On this wall clock the "3" doubles as a structural link between two rod hoops.

- Both hoops are 6 mm mild steel rod, with centrelines at radii of 260 and 327 mm from the clock's centre and front crowns in one plane.
- The numeral lies on those crowns at the three o'clock position, and must be joined to both without marks on its face.
- It carries up to about 20 N across the gap, its share of four times the clock's weight.
- The rods' far edges, at radii of 257 and 330 mm, are the limits for its ends.
- It should be gold and readable from 10 m, so at least 50 mm high.
- Yearly need: 2,000, in small batches.

At three o'clock the gap between the hoops runs sideways. An upright 3 would cross it with its width, so I lay the figure on its side with its head outward and let its height do the bridging. It is 72 mm high, and top and bottom each pass a rod's crown by about 2.5 mm without showing beyond the rod.

The round top and bottom strokes lie along the rods, which gives room for a weld in the groove behind each. The strokes swell to about 17 mm at the lower bowl and are about 5 mm at their thinnest, well over the 2 mm thickness, so they laser cut cleanly.

The material is mild steel sheet, to weld to the rod. The blank is tumbled, welded, powder coated with the frame and then painted gold.

The part in FreeCAD (millimetres):

```python
"""Numeral three, drawn upright about its own middle, with its back on z = 0.

On the clock this middle lies 293.5 mm from the centre, at three o'clock, and +Y points outward.
"""

import FreeCAD as App
import Part
from FreeCAD import Vector

NUMERAL_T = 2
THREE = [
    [(19, 5.5), (24, 17), (18.5, 31), (1, 36), (-14, 32), (-20, 20), (-17, 12.5), (-10, 10), (-3, 14.5),
     (-3.5, 22.5), (-10, 26)],
    [(-7, 29.5), (-1, 31), (5.5, 28), (8, 18), (6.5, 8), (2, 4.5), (-5, 4), (-8, 1), (-5, -2), (2, -2.5),
     (5.5, -7), (6.5, -17), (4, -27), (-3, -30), (-8.5, -29.5), (-11.5, -26)],
    [(-8, -22.5), (-8.5, -14), (-15, -10.5), (-22, -13.5), (-24, -22), (-17, -32.5), (-2, -36),
     (16, -31.5), (23.5, -17), (19.5, -5.5), (9, 0)],
]


def outline(strokes):
    """The closed wire of a loop of strokes, each a smooth curve from the end of the one before."""
    edges = []
    start = strokes[-1][-1]
    for stroke in strokes:
        curve = Part.BSplineCurve()
        curve.interpolate([Vector(x, y, 0) for x, y in [start] + stroke])
        edges.append(curve.toShape())
        start = stroke[-1]
    return Part.Wire(edges)


result = Part.Face(outline(THREE)).extrude(Vector(0, 0, NUMERAL_T))
Part.show(result)
```
